A mower's starter battery stands in a steel tray and is held down by its cover. Two pillars, one at each end of the battery, carry the cover.

Requirements, measured from the tray's top face and middle:
- Pillar axes are 99 mm each side of the middle, on 6 mm holes in the 4 mm tray.
- The battery is 183 mm long and 167 mm high, and weighs 5.4 kg. Foam pads 6 mm thick lie under and over it, each to be squeezed to 4 mm. They reach past the pillars, which pass through 14 mm holes in them.
- The 2 mm cover rests on the pillars and is held by one M8 x 20 screw with a 1.6 mm washer on each.
- The pillars keep the battery from sliding lengthwise. Allow 5 g of shock, about 265 N.
- The cover comes off with one spanner; the pillars stay.
- Outdoors. 600 a year.

The pillar's length sets how hard the battery is held: 167 + 2 x 4 = 175 mm. The screws can then be tightened fully, and the pads are still squeezed by just a third.

It is turned from 14 mm bright bar in S235, which welds well to the tray. At 99 mm from the middle, a 14 mm pillar stands 0.5 mm off the battery's end, so it also stops the battery from sliding.

A 5.8 mm spigot, 4 mm long, drops into the tray's hole. It places the pillar and fills the hole, so the weld goes on top: a 3 mm fillet all round the pillar's foot, which stays 1 mm below the battery. The lower pad's holes must be opened from 14 to 20 mm to clear it. The top has an M8 hole 22 mm deep; the screw enters 16.4 mm, so it cannot bottom.

Even if the cover gave no help, one pillar would take 265 N at 87 mm height. That bends the weld with 265 x 87 = 23 N m. The weld's throat, a ring 14 mm across and 2.1 mm thick, has a section modulus of 323 mm³, so it sees 71 N/mm², well below the 235 at which S235 yields.

The weld also takes the spanner's torque, about 25 N m for an M8 screw of class 8.8. At 7 mm radius that is 3.6 kN on 92 mm² of throat, or 39 N/mm². The spigot alone would see 650 N/mm² and twist off.

The part in FreeCAD (millimetres):

```python
"""Battery pillar.

The origin is on the pillar's own axis, at the tray's top face.
BOX_TOP and TRAY_Z are heights above the ground.
"""

import FreeCAD as App
import Part
from FreeCAD import Vector

SHEET = 2
LIGHT = 4
EDGE = 0.5
BATTERY = (78, 183, 167)
BOX_TOP = 660
PILLAR_D = 14
PILLAR_SPIGOT = 6
PILLAR_THREAD = 22
PAD_SET = 4
TRAY_Z = BOX_TOP - SHEET - 2 * PAD_SET - BATTERY[2]


height = BOX_TOP - SHEET - TRAY_Z
spigot = Part.makeCylinder((PILLAR_SPIGOT - 0.2) / 2, LIGHT, Vector(0, 0, -LIGHT))
pillar = Part.makeCylinder(PILLAR_D / 2, height)
body = spigot.fuse(pillar)

end_edges = [
    e
    for e in body.Edges
    if e.CenterOfMass.z < -LIGHT + EDGE or e.CenterOfMass.z > height - EDGE
]
body = body.makeChamfer(EDGE, end_edges)

hole = Part.makeCylinder(8 / 2, PILLAR_THREAD, Vector(0, 0, height - PILLAR_THREAD))
result = body.cut(hole)
Part.show(result)
```
